This part ties together the carriage of a robot track. Positions are from its centre, X along the travel.

Below, two uprights stand at Y ±361, each with six M12 at X ±34, ±102 and ±170. At Y +361 two 10 mm dowels at X ±136 locate it. A crash striker hangs at Y −262 on six M10 and two dowels at the same X values. The drive hangs on four M10 at X −222 and −58, Y 226 and 326, and must shift 2 mm either way in Y.

Above, a 600 mm square robot adapter takes sixteen M12: (±250, ±280), (±250, ±160), (±250, ±50), (±68, ±280), with 16 mm dowels at (0, ±280). Nothing may stand proud under it, nor under the sheet deck that lies on the plate round it, held by twenty M8.

A cable chain ends below X −330. Its screws, within ±65 in Y, are tightened from above, and six lines rise at X −385 between Y −155 and 70. The bracket that pulls the chain hangs on three M6 at X −246, Y 0 and ±72.

Also below are a junction box on four M6, a lubricator and a cable stay on two each, an earth lug on one, six tube clips on an M5 each, and the block for the drive's adjusting screw on two M8.

The load is 1,000 kg, up to 500 mm aside. 25 a year.

The uprights are 723 mm apart and the load can hang 500 mm off centre, so bending sets the thickness. One upright then carries 4.9 + 6.8 = 11.7 kN, which makes 4.2 kN m at the middle. The 550 mm between the windows, 29 mm thick, has a section modulus of 77,100 mm³: 55 MPa, before the adapter helps.

It is a 900 mm square of S355, plasma cut and tapped, then milled on both faces, because uprights and adapter both need a flat seat.

A 140 × 360 mm window at X −345 opens the way to the chain's screws and lets the six lines up. A second one mirrors it at the front.

Screws to the uprights and the striker are counterbored, so nothing stands proud. The drive's screws sit in slots with 4 mm of travel across the track. Their 22 mm wide recesses are 17 mm deep, which hides head and washer and leaves 12 mm of steel under them. There are further tapped holes, from M5 to M8.

The part in CadQuery (millimetres):

```python
"""Carriage plate. The origin is the middle of its top face."""

import cadquery as cq

CLEAR = {5: 5.5, 6: 6.6, 8: 9, 10: 11, 12: 13.5}
COUNTERBORE = {6: (11, 7), 8: (15, 8.5), 10: (17.5, 11), 12: (20, 13)}  # diameter, depth
BOTH = (-1, 1)


def corners(length, width, x=0, y=0):
    return [(x + sx * length / 2, y + sy * width / 2) for sx in BOTH for sy in BOTH]


BEAM = 139.7
BEAM_Y = 397
BEAM_IN = BEAM_Y - BEAM / 2
RAIL_Y = 412
MODULE = 4
RACK_TIP_Y = 320
RACK_LINE_Y = RACK_TIP_Y + MODULE
PINION_TEETH = 24
PINION_R = MODULE * PINION_TEETH / 2
ABSORBER_OUT = 65
ABSORBER_Y = ABSORBER_OUT - BEAM_IN
LINES = {  # diameter, and lane in the chain
    "motor": (16, 84), "gas": (12, 64), "earth": (8, 48), "encoder": (9, 23), "signal": (10, 8),
    "robot data": (12, -8), "feeder": (10, -23), "robot power A": (16, -50), "robot power B": (16, -68), "welding": (16, -86)}
BAR_W = 114.3
BAR_OUT = 51  # from the rail's middle
BAR_IN = BAR_W - BAR_OUT
RISER_T = 25.4
RISER_Y = RAIL_Y - BAR_IN + RISER_T / 2
RISER_SCREW_XS, RISER_PIN_XS = (-170, -102, -34, 34, 102, 170), (-136, 136)
PIN_D = 10
TABLE_L, TABLE_T, TABLE_R = 900, 29, 20
TABLE_WINDOW_X, TABLE_WINDOW = 345, (140, 360)
ADAPTER_SCREWS = [p for length, width in ((500, 560), (500, 320), (500, 100), (136, 560)) for p in corners(length, width)]
ADAPTER_PINS = [(0, s * 280) for s in BOTH]
ADAPTER_PIN_D = 16
DECK_SCREWS = [(sx * x, sy * y) for sx in BOTH for sy in BOTH for x, y in ((390, 425), (352, 360), (352, 235), (392, 205), (110, 425))]
DRIVE_X, DRIVE_Y = -140, RACK_LINE_Y - PINION_R
MOUNT_W = 133.35
MOUNT_HOLES = (164, 100)
MESH_SLOT = 4
MESH_RECESS = 22
MESH_RECESS_DEPTH = 17
MESH_BLOCK_W = 19.05
MESH_BLOCK_HOLES = 44
MESH_GAP = 6
MESH_BLOCK_Y = DRIVE_Y - MOUNT_W / 2 - MESH_GAP - MESH_BLOCK_W / 2
BOX_X = -126
BOX_Y = -187
BOX_HOLES = (136, 86)
PUMP_X = 395
PUMP_Y = -255
PUMP_HOLES = 60
EARTH_X = -433
LUG_REACH = 16
EARTH_Y = LINES["earth"][1] - LUG_REACH
TUBE_UP_X, TUBE_RUN_Y, TUBE_OVER_X, TUBE_FRONT_X, TUBE_CLIP_Y = 290, -105, -340, 330, 200  # the middle lines of the clips
TUBE_CLIPS = [(TUBE_UP_X, -TUBE_CLIP_Y, 0), (100, TUBE_RUN_Y, 90), (-250, TUBE_RUN_Y, 90), (TUBE_OVER_X, TUBE_CLIP_Y, 0), *[(TUBE_FRONT_X, s * TUBE_CLIP_Y, 0) for s in BOTH]]
STAY_X = -15
STAY_Y = 198
STAY_HOLES = [(-9, -33), (9, -33)]
DRIVER_X = -330
DRIVER_HOLES = [(84, y) for y in (-72, 0, 72)]
TABLE_RISER_HOLES = [(x, s * RISER_Y) for s in BOTH for x in RISER_SCREW_XS]
TABLE_PIN_HOLES = [(x, RISER_Y) for x in RISER_PIN_XS]  # at Y +361 only
TABLE_STRIKER_HOLES, TABLE_STRIKER_PINS = [[(x, ABSORBER_Y) for x in xs] for xs in (RISER_SCREW_XS, RISER_PIN_XS)]
TABLE_MESH_SLOTS = corners(*MOUNT_HOLES, DRIVE_X, DRIVE_Y)
TABLE_MESH_HOLES = [(DRIVE_X + s * MESH_BLOCK_HOLES / 2, MESH_BLOCK_Y) for s in BOTH]
TABLE_DRIVER_HOLES = [(DRIVER_X + x, y) for x, y in DRIVER_HOLES]
TABLE_BOX_HOLES = corners(*BOX_HOLES, BOX_X, BOX_Y)
TABLE_PUMP_HOLES = [(PUMP_X + 25, PUMP_Y + s * PUMP_HOLES / 2) for s in BOTH]
TABLE_STAY_HOLES = [(STAY_X + x, STAY_Y + y) for x, y in STAY_HOLES]
TABLE_CLIP_HOLES = [(x, y) for x, y, _ in TUBE_CLIPS]
TABLE_M6_HOLES = [*TABLE_BOX_HOLES, *TABLE_PUMP_HOLES, *TABLE_STAY_HOLES, *TABLE_DRIVER_HOLES, (EARTH_X, EARTH_Y)]


def plate_blank(thickness):
    return (
        cq.Workplane("XY")
        .rect(TABLE_L, TABLE_L)
        .rarray(2 * TABLE_WINDOW_X, 1, 2, 1)
        .rect(*TABLE_WINDOW)
        .extrude(-thickness)
        .edges("|Z")
        .fillet(TABLE_R)
    )


part = (
    plate_blank(TABLE_T)
    .pushPoints(ADAPTER_SCREWS)
    .hole(12)
    .pushPoints(ADAPTER_PINS)
    .hole(ADAPTER_PIN_D)
    .pushPoints(TABLE_RISER_HOLES)
    .cboreHole(CLEAR[12], *COUNTERBORE[12])
    .pushPoints(TABLE_STRIKER_HOLES)
    .cboreHole(CLEAR[10], *COUNTERBORE[10])
    .pushPoints([*TABLE_PIN_HOLES, *TABLE_STRIKER_PINS])
    .hole(PIN_D)
    .pushPoints([*DECK_SCREWS, *TABLE_MESH_HOLES])
    .hole(8)
    .pushPoints(TABLE_M6_HOLES)
    .hole(6)
    .pushPoints(TABLE_CLIP_HOLES)
    .hole(5)
)
for width, depth in ((MESH_RECESS, MESH_RECESS_DEPTH), (CLEAR[10], TABLE_T)):
    part = part.pushPoints(TABLE_MESH_SLOTS).slot2D(MESH_SLOT + width, width, 90).cutBlind(-depth)

result = part
```
